We need a part that keeps a transport roller in the middle of its box, one on each side of the roller. The box is 130 mm wide between two steel webs, each with a 24.5 mm axle hole. The roller is 46 wide, with a 24 bore whose edges are chamfered by 1, and it turns on a fixed-length axle of 23.8 diameter. The roller must stay free to turn, with 1 to 3 mm of total side play. It carries 7.7 kN, and when the unit is steered on its rails up to 0.3 of that, 2.3 kN, pushes sideways. It stands outdoors, near the ground, in rain and road salt. We use 4000 a year.

The room on each side of the roller is (130 - 46) / 2 = 42 mm. I make the spacer 41 long, so the two leave 2 mm of play in all. It only has to slip over the axle and push on flat faces, so a plain length of tube does the job: 30 outside, 2.5 wall, 25 bore. The bore clears the 23.8 axle by 1.2, and the end covers the web round its 24.5 hole.

The roller's chamfer opens its bore to 26, so the bearing ring there runs from 26 to 30, or 176 mm². The side push of 2.3 kN gives 13 MPa, which is little for S235. Sawing tube needs no turning. The pieces are tumbled to take off the burrs, then zinc-plated against the wet.

The model, in OpenSCAD:

```openscad
// Roller spacer.

$fn = 96;

roller_w = 46;
spacer_d = 30;
spacer_t = 2.5;
box = 130;  // between the two webs
spacer_l = (box - roller_w) / 2 - 1;
bore = spacer_d - 2 * spacer_t;
eps = 0.01;

difference() {
    cylinder(d = spacer_d, h = spacer_l);
    translate([0, 0, -eps])
        cylinder(d = bore, h = spacer_l + 2 * eps);
}
```
